This is the body of a small brushed motor, which lies in the open on an actuator.

- Two arc magnets are glued inside: 34.9 mm outside diameter, 125° each, 43 mm long. The part must close their magnetic circuit.
- Die-cast covers at both ends, with seats 69 mm apart. Each has a centring land of 35.6 to 35.7 mm and, beyond it, an O-ring 34 × 1 mm on a 34.2 mm diameter. The spigots reach 2.7 mm in.
- Squeeze on the O-rings: 15 to 25 %.
- Two long screws inside pull the covers together.
- The actuator's tube lies 20 mm from the motor's axis.
- 3500 rpm, 10 % duty; heat leaves through this part.
- IP54, −30 to +70 °C, visible to the user.
- 50,000 a year.

The magnetic circuit calls for steel; aluminium would seal as well but not carry the flux. Both ends are open, so I start from S235 tube rather than a deep-drawn cup, which would need its own tools and still have to be opened at one end.

The tube is 38 mm outside with a 35 mm bore. That leaves 0.05 mm for glue round the magnets and 1 mm to the actuator's tube. The 1.5 mm wall alone doesn't carry all the flux. With about 0.35 T on its 24 mm inside diameter, each ferrite magnet gives 0.35 T × (π × 24 × 125/360 × 43) mm² = 0.39 mWb, and half of that goes each way round the can. 0.2 mWb through 1.5 × 43 mm is 3 T, and still 1.9 T if it spreads over the whole 69 mm; mild steel saturates from about 1.6 T.

So the can has a flux ring of 1.5 mm mild steel, 50 mm long, over its middle. That doubles the wall and brings it to 1.5 T. The ring stays open for 60° toward the actuator's tube, which it then clears; the middle of one magnet lies there, where the wall carries the least flux. At the ring's ends, 30° from that middle, it is 30/62.5 of 0.2 mWb, or 1.5 T in the wall alone. The motor's torque test has to confirm it.

The ring is rolled from strip, slightly under size so that it grips, slid on after turning and painted with the can. It adds 61 g. The magnets are glued in with one of them centred on its opening.

Each end is faced and bored to 35.8 mm, 2.7 mm deep. The seat centres the cover on its land and leaves 0.8 mm for the O-ring's 1 mm cord, a squeeze of 20 %. Both ends are the same, so one turning program does both, and until the magnets are in, the can fits either way round.

The can's end edges are chamfered by 0.2 mm, which also spares the O-rings; the flux ring's are deburred before it is slid on. The outside is painted against rust.

The model, in FreeCAD, with can and flux ring as one solid:

```python
"""Motor can."""

import FreeCAD as App
import Part
from FreeCAD import Vector

MOTOR_D = 38
CAN_L = 69
CAN_BORE, CAN_SEAT_D, CAN_SEAT_L, CAN_EDGE = 35, 35.8, 2.7, 0.2
FLUX_RING_T, FLUX_RING_L, FLUX_RING_GAP = 1.5, 50, 60  # rolled strip, slid over the can's middle; open for so many degrees toward the actuator's tube, which lies on -Y


def bore(spot, start, end, d):
    return Part.makeCylinder(d / 2, abs(end - start), Vector(*spot, min(start, end)))


def ring(inside, outside, length):
    return Part.makeCylinder(outside / 2, length).cut(Part.makeCylinder(inside / 2, length))


can = ring(CAN_BORE, MOTOR_D, CAN_L)
can = can.cut([bore((0, 0), start, start + CAN_SEAT_L, CAN_SEAT_D) for start in (0, CAN_L - CAN_SEAT_L)]).removeSplitter()
end_edges = [
    e for e in can.Edges
    if e.BoundBox.ZLength < 0.01 and min(abs(e.CenterOfMass.z), abs(e.CenterOfMass.z - CAN_L)) < 0.01
]
can = can.makeChamfer(CAN_EDGE, end_edges)

# flux ring, drawn from the middle of the wall so that it joins the can
flux_z = (CAN_L - FLUX_RING_L) / 2
flux_ring = Part.makeCylinder(MOTOR_D / 2 + FLUX_RING_T, FLUX_RING_L, Vector(0, 0, flux_z), Vector(0, 0, 1), 360 - FLUX_RING_GAP)
flux_ring.rotate(Vector(0, 0, 0), Vector(0, 0, 1), FLUX_RING_GAP / 2 - 90)
flux_ring = flux_ring.cut(bore((0, 0), flux_z, flux_z + FLUX_RING_L, (CAN_BORE + MOTOR_D) / 2))

result = can.fuse(flux_ring).removeSplitter()
Part.show(result)
```
